- Last link of a robot's wrist, 63 mm across like its neighbours. It carries a force sensor, a circuit board and a tool socket. 12 Nm, 3 kg, splashes.
- Datum: the face on which the wrist's output flange seats; z runs toward the tool.
- Wrist flange: 53.96 mm spigot behind the datum, with eight radial M2.5 threads at z −2.7, every 45° from 22.5°, and a 2.5 mm clocking pin at z −3.8, 0°. A rubber band 1.9 thick and 5.8 wide, sunk by 1.5, covers the screws.
- Wrist housing: 63 mm, ends at z −6.5 and stands still while this part turns. A PTFE slide ring 0.5 thick lies between them.
- Board: 43 mm, underside at z 6.1, parts on both sides; three M2 screws on a 37 circle at 45°, 135° and 270°. Wires come through the middle.
- Sensor disc: 57.96 × 6, from z 21.6; four M2.5 screws on a 50 circle from 45°, and a 3 × 8 dowel at radius 25.7, 33°. Inside 44 mm it must hang free.
- Tool plate: 63 mm, from z 34.1; behind it a 57.4 mm step with a 56 × 1 O-ring reaches in to z 30.5. Metal must never touch.
- Socket: M8 × 1, sideways at 270°, z 14.1.
- 2,500 a year.

Nearly all of this is steps on one axis. At 2,500 a year I turn it from 6061-T6, mill the few features that are not round, drill in a jig and anodise.

Inside, three bores grow toward the tool: 32 mm for the wires, 44 mm round the board, and 58 mm to centre the sensor disc. The ledge between the last two takes the disc's rim, with threads 7 mm deep and half the dowel, and leaves its middle free. The body ends at z 33.6, 0.5 mm short of the tool plate, and its bore clears the plate's step by 0.3 mm a side, so only the O-ring bridges that gap.

A plain ledge under the board would foul the parts on its underside. I mill it away between the screws, and the board lies on three lugs only.

Behind the datum stands a collar of 54 mm bore and 60 mm outside. Its holes are countersunk, so that the screws lie flush under the band. The socket screws into the 9.5 mm wall above the board, with a 12 mm flat milled for its nut.

The part in FreeCAD (millimetres):

```python
"""Sensor housing. The origin is the middle of the tool plate's outer face, so the brief's datum lies at z -42.6 here."""

import FreeCAD as App
import Part
from FreeCAD import Vector
import math

TOOL_OFFSET = 92.1
PITCH = {2: 0.4, 2.5: 0.45, 3: 0.5, 4: 0.7, 5: 0.8, 6: 1.0}
HEADS = {"ISO14581": {2: (3.8, 1.2, 1.5), 2.5: (4.7, 1.5, 2), 3: (5.5, 1.65, 2.4), 4: (8.4, 2.7, 3.3)}}  # across, high, key
KEY_SLOT = (2.6, 3.5)
LEAD = 0.3  # lead-in chamfer of seats and spigots
SLIDE_GAP = 0.7
FLAT_RING = 1.5


class JointSize:
    """One of the three sizes of joint, with the heights and radii that follow from its main sizes."""

    def __init__(self, d, nose, ring, spigot, seam_screws, seam_screw):
        self.spigot, self.seam_screws, self.seam_screw = spigot, seam_screws, seam_screw
        self.r = d / 2
        self.collar = ring - SLIDE_GAP
        self.collar_wall = self.r - FLAT_RING - spigot / 2
        self.screw_z = self.collar / 2 - 0.2
        self.front = -nose - ring


SMALL = JointSize(d=63, nose=43, ring=6.5, spigot=54, seam_screws=8, seam_screw=(2.5, 8))
FACE_CIRCLE = 50
PLATE = 8.5
SOCKET_ANGLE = 270
SENSOR_BACK = -TOOL_OFFSET - SMALL.front
FLEXURE_D = 58
FLEXURE_Z = -21
CLOCK_PIN = (3, 8)
RIM_PIN_AT = (25.7, 33)
SENSOR_ROOM = 44
SENSOR_THROAT = 32
TOOL_BOARD_Z = -36.5
TOOL_BOARD_CIRCLE = 37
SOCKET_Z = -28.5
LUG, LUG_GAP, LUG_GAP_R = 5, 8, 17.7  # the board lies on three lugs only
TOOL_BOARD_SCREWS = (45, 135, 270)


def polar(r, angle, z=0):
    return Vector(r * math.cos(math.radians(angle)), r * math.sin(math.radians(angle)), z)


def half(corners):
    """The half section of a round piece, from (radius, z) corners."""
    points = [Vector(r, 0, z) for r, z in corners]
    return Part.Face(Part.makePolygon(points + points[:1]))


def revolved(corners):
    return half(corners).revolve(Vector(0, 0, 0), Vector(0, 0, 1), 360)


def steps(z, *lands, inside=False):
    """A turned profile from z upward through (diameter, end) lands, with a lead-in on every standing edge."""
    way, points = (-1 if inside else 1), []
    for k, (d, end) in enumerate(lands):
        low, high = (not 0 <= n < len(lands) or way * (d - lands[n][0]) > 2.5 * LEAD for n in (k - 1, k + 1))
        points += [(d / 2 - way * LEAD, z), (d / 2, z + LEAD)] if low else [(d / 2, z)]
        points += [(d / 2, end - LEAD), (d / 2 - way * LEAD, end)] if high else [(d / 2, end)]
        z = end
    return points


def tap_drill(d, depth):
    """Diameter and full depth of the hole under a blind thread."""
    return d - PITCH[d], depth + 2 * PITCH[d]


def tapped(d, depth):
    """A blind tapped hole that goes down from the origin."""
    core, deep = tap_drill(d, depth)
    return revolved([(0, 0.5), (d / 2, 0.5), (d / 2, -depth), (core / 2, -depth), (core / 2, -deep), (0, -deep - 0.3 * core)])


def drilled(d, depth):
    return Part.makeCylinder(d / 2, depth, Vector(0, 0, -depth))


def around(r, angles, z=0):
    return [App.Placement(polar(r, a, z), App.Rotation(Vector(0, 0, 1), a)) for a in angles]


def spaced(count, first=0):
    return [first + k * 360 / count for k in range(count)]


def radial(r, angles, z):
    """Places on a round face, with z pointing outward."""
    outward = App.Placement(Vector(0, 0, 0), App.Rotation(Vector(0, 1, 0), 90))
    return [spot * outward for spot in around(r, angles, z)]


def placed(shape, spots):
    return [shape.transformed(spot.toMatrix()) for spot in spots]


def seam_spots(s, r, z):
    return radial(r, spaced(s.seam_screws, 180 / s.seam_screws), z)


def head_rim(d):
    """Height of the plain rim above the cone of an ISO 14581 head."""
    across, high, _ = HEADS["ISO14581"][d]
    return high - (across - d) / 2


def head_seat(d):
    """For an ISO 14581 screw, sunk flush: hole, counterbore for the head's rim, and the depth at which the 90 degree cone starts."""
    return d + 0.2, HEADS["ISO14581"][d][0] + 0.1, head_rim(d) - 0.05


def countersunk(d):
    hole, sink, rim = head_seat(d)
    return revolved([(0, 0.5), (sink / 2, 0.5), (sink / 2, -rim), (hole / 2, -rim - (sink - hole) / 2), (hole / 2, -6), (0, -6)])


def collar(s):
    """The collar that takes a spigot, standing on its shoulder."""
    ring = revolved([(s.spigot / 2, 0), (s.r - FLAT_RING, 0), (s.r - FLAT_RING, s.collar),
                     (s.spigot / 2 + LEAD, s.collar), (s.spigot / 2, s.collar - LEAD)])
    screws = placed(countersunk(s.seam_screw[0]), seam_spots(s, s.r - FLAT_RING, s.screw_z))
    width, depth = KEY_SLOT
    slot = Part.makeBox(3 * s.collar_wall, width, depth,
                        Vector(s.spigot / 2 - 1.5 * s.collar_wall, -width / 2, s.collar - depth))
    return ring.cut(screws + [slot])


FACE_BOLTS = spaced(4, 45)
SENSOR_SEAM = App.Placement(Vector(0, 0, SENSOR_BACK), App.Rotation(Vector(1, 0, 0), 180))
TOOL_SOCKET = radial(SMALL.r - 1, [SOCKET_ANGLE], SOCKET_Z)
SOCKET_FACE = 12


def sensor_housing_profiles():
    end = -PLATE - 0.5
    return ([(SMALL.r, SENSOR_BACK), (SMALL.r, end - LEAD), (SMALL.r - LEAD, end)],
            steps(SENSOR_BACK, (SENSOR_THROAT, TOOL_BOARD_Z), (SENSOR_ROOM, FLEXURE_Z), (FLEXURE_D, end), inside=True))


def lug_gaps():
    """From and to which angle the ledge is milled away between the board's lugs."""
    clear = math.degrees(math.asin((LUG + LUG_GAP) / 2 / LUG_GAP_R))
    return [(a + clear, b - clear) for a, b in zip(TOOL_BOARD_SCREWS, (*TOOL_BOARD_SCREWS[1:], TOOL_BOARD_SCREWS[0] + 360))]


def slot_arc(r, start, end, width, z):
    """A curved slot with round ends, centred on an arc of radius r."""
    inner, outer, middle = r - width / 2, r + width / 2, (start + end) / 2
    start_tip = polar(r, start, z) + polar(width / 2, start - 90)
    end_tip = polar(r, end, z) + polar(width / 2, end + 90)
    arcs = [Part.Arc(polar(outer, start, z), polar(outer, middle, z), polar(outer, end, z)),
            Part.Arc(polar(outer, end, z), end_tip, polar(inner, end, z)),
            Part.Arc(polar(inner, end, z), polar(inner, middle, z), polar(inner, start, z)),
            Part.Arc(polar(inner, start, z), start_tip, polar(outer, start, z))]
    return Part.Face(Part.Wire([a.toShape() for a in arcs]))


outside, inside = sensor_housing_profiles()
part = revolved(outside + inside[::-1])
part = part.fuse(collar(SMALL).transformed(SENSOR_SEAM.toMatrix())).removeSplitter()

ledge = TOOL_BOARD_Z - SENSOR_BACK
part = part.cut([slot_arc(LUG_GAP_R, start, end, LUG_GAP, SENSOR_BACK).extrude(Vector(0, 0, ledge))
                 for start, end in lug_gaps()])

holes = [drilled(CLOCK_PIN[0], CLOCK_PIN[1] / 2).translated(polar(*RIM_PIN_AT, FLEXURE_Z))]
holes += placed(tapped(2.5, 7), around(FACE_CIRCLE / 2, FACE_BOLTS, FLEXURE_Z))
holes += placed(drilled(2, ledge), around(TOOL_BOARD_CIRCLE / 2, TOOL_BOARD_SCREWS, TOOL_BOARD_Z))
part = part.cut(holes)

# M8 x 1
part = part.cut(placed(Part.makeCylinder(SOCKET_FACE / 2, 2), TOOL_SOCKET))
part = part.cut(placed(drilled(8, 11), TOOL_SOCKET))

result = part.removeSplitter()
Part.show(result)
```
